A short shaft takes the drive from a spur gear to the worm line of a rotary table. Positions in mm start at the gear's face on the coupling side and count positive away from the coupling.

| Neighbour | From | To |
|---|---|---|
| Coupling hub, clamped, bore 15 | -37 | -26.5 |
| Lip seal 17 × 30 × 7, between two oil baths | -24.5 | -17.5 |
| Ball bearing 17 × 40 × 12 | -16 | -4 |
| Spur gear, bore 14 H6, keyway 5 wide | 0 | 14 |
| Ball bearing 12 × 28 × 8 | 19.5 | 27.5 |
| End of the blind bore | 29.5 | |

- The larger bearing's seat stops thrust toward the coupling, the smaller one's stops it the other way.
- Torque is 14.4 N m at the motor's peak, with 400 N at the teeth, in both directions.
- Speed is 1500 rpm, two shifts a day.
- The gear must not creep along the shaft.
- 40 are needed a year.

Everything on this shaft has to be pushed on from one end or the other. A 23 mm collar, 4 long, therefore stands between gear and larger bearing, and the diameters step down from it: 17.01, 17 and 14.97 toward the coupling, 14.02, 13.97 and 12.01 the other way.

The collar pushes on the larger bearing, and the step at 19.5 mm on the smaller one, so each stops the shaft in one direction.

The gear sits 0.02 tight against the collar. A 5 × 12 keyway carries its torque, and a circlip groove behind it stops creep. The keyway is 3 deep; even if only the 11 mm core under it carried 14.4 N m, it would see 55 MPa.

The keyway's cut runs out to 8 mm from the axis. The seat's radius is 7.01, so a cut that stopped at 7 would leave a skin up to 0.01 thick and 0.75 wide across the slot, in the key's way. The slot's floor corners are rounded 0.2, since DIN 6885 allows 0.25 at most; at 0.38, a key with the smallest bevel, 0.25, would rest on them and not on the floor.

The steel is 42CrMo4, turned from bar. Only the seal's track is induction-hardened, since the lip rubs there for two shifts a day. Seats and track are ground between centre holes in both ends, so that gear, bearings and seal run on one axis.

CAD program (build123d, mm):

```python
"""Input shaft. It has a bearing on each side of its gear, and each takes the thrust one way."""

import math
from build123d import *

BELOW = (Align.CENTER, Align.CENTER, Align.MAX)
SLIP = 0.03  # off a spigot's diameter
K5 = 0.01
HUB_PRESS = 0.02  # interference of the gear on its seat
SHOULDER_R = 0.6
CENTRE_DEPTH = 3
EDGE = 0.5
WORM_BEARING = (17, 40, 12)
GEAR_BEARING = (12, 28, 8)
INPUT_SEAL = (17, 30, 7)
CIRCLIPS = {12: (11.5, 3.3, 1.8, 3.3), 14: (13.4, 3.5, 2.1, 3.5), 17: (16.2, 3.8, 2.3, 3.8)}
CIRCLIP_SLOT = 1.1
COUNT = 4
PITCH = 150
SPINDLE_X = [(i - (COUNT - 1) / 2) * PITCH for i in range(COUNT)]
HOUSING_X1 = 316
NECK_HALF = 32
NECK_D = 23
CLIP_X, CLIP_LAND, STUB_D = NECK_HALF + WORM_BEARING[2], 2.5, 15
STUB_X = CLIP_X + CLIP_LAND
COUPLING_HUB_W = 10.5
INPUT_GAP = 12
WORM_X1 = STUB_X + COUPLING_HUB_W
CAP_T = 11
CASE_T = 50
CASE_X1 = HOUSING_X1 + CASE_T
CASE_WALL = 16
MOTOR_SHAFT_L = 35
GEAR_X, GEAR_W, GEAR_BORE = CASE_X1 - MOTOR_SHAFT_L, 14, 14
KEY_W = 5
KEY_L = 12
KEY_SEAT = 3
KEY_SEAT_R = 0.2  # DIN 6885 allows 0.25 at most, the key's smallest bevel
INPUT_X, INPUT_BEARING_X = SPINDLE_X[-1] + WORM_X1 + INPUT_GAP, HOUSING_X1 + CAP_T - WORM_BEARING[2]
NOSE_X = CASE_X1 - CASE_WALL + EDGE
FLIP = Rot(180, 0, 0)


def outline(points, plane=Plane.XY, radius=0):
    """A closed sketch of straight lines."""
    with BuildSketch(plane) as sketch:
        with BuildLine():
            Polyline(*points, close=True)
        make_face()
        if radius:
            fillet(sketch.vertices(), radius)
    return sketch.sketch


def stepped(start, outside, inside=(), zero=0):
    """Half the section of a turned piece that begins at start: each step is (diameter, where it ends)."""

    def side(steps):
        begins = [start] + [end for _, end in steps]
        return [(d / 2, z - zero) for (d, end), begin in zip(steps, begins) for z in (begin, end)]

    return outline(side(outside) + side(inside or [(0, outside[-1][1])])[::-1], Plane.XZ)


def rims(part, *circles):
    """The round edges about the z axis with these (diameter, z)."""
    return [e for e in part.edges().filter_by(GeomType.CIRCLE) if any(abs(e.radius - d / 2) < 1e-3 and (e.arc_center - Vector(0, 0, z)).length < 1e-3 for d, z in circles)]


def ends(part):
    """The edges of both end faces."""
    levels = part.edges().group_by(Axis.Z)
    return levels[0] + levels[-1]


def centre_holes(start, end):
    """In both ends of a shaft that is ground between centres."""
    with Locations(Pos(0, 0, start) * FLIP, Pos(0, 0, end)):
        Cone(0, CENTRE_DEPTH * math.tan(math.radians(30)), CENTRE_DEPTH, align=BELOW, mode=Mode.SUBTRACT)


INPUT_STEPS = [(d, x - GEAR_X) for d, x in (
    (STUB_D - SLIP, INPUT_X + COUPLING_HUB_W), (INPUT_SEAL[0], INPUT_BEARING_X), (WORM_BEARING[0] + K5, HOUSING_X1 + CAP_T), (NECK_D, GEAR_X), (GEAR_BORE + HUB_PRESS, GEAR_X + GEAR_W),
    (CIRCLIPS[GEAR_BORE][0], GEAR_X + GEAR_W + CIRCLIP_SLOT), (GEAR_BORE - SLIP, NOSE_X), (GEAR_BEARING[0] + K5, NOSE_X + GEAR_BEARING[2]))]

stub, track, seat, _, (gear_seat_d, _), *_, (_, end) = INPUT_STEPS
with BuildPart() as shaft:
    revolve(stepped(INPUT_X - GEAR_X, INPUT_STEPS), Axis.Z)
    chamfer(ends(shaft) + rims(shaft, (track[0], stub[1])), EDGE)
    fillet(rims(shaft, seat), SHOULDER_R)
    fillet(rims(shaft, (gear_seat_d, 0)), EDGE)
    centre_holes(INPUT_X - GEAR_X, end)
    with BuildSketch(Plane.YZ.offset(GEAR_BORE / 2 - KEY_SEAT)):  # keyway 5, DIN 6885
        with Locations((0, GEAR_W / 2)):
            SlotOverall(KEY_L, KEY_W, rotation=90)
    extrude(amount=KEY_SEAT + 1, mode=Mode.SUBTRACT)  # out past the seat, which is larger than the gear's bore
    fillet(shaft.faces().filter_by(Axis.X).sort_by(SortBy.AREA)[-1].edges(), KEY_SEAT_R)

result = shaft.part
```
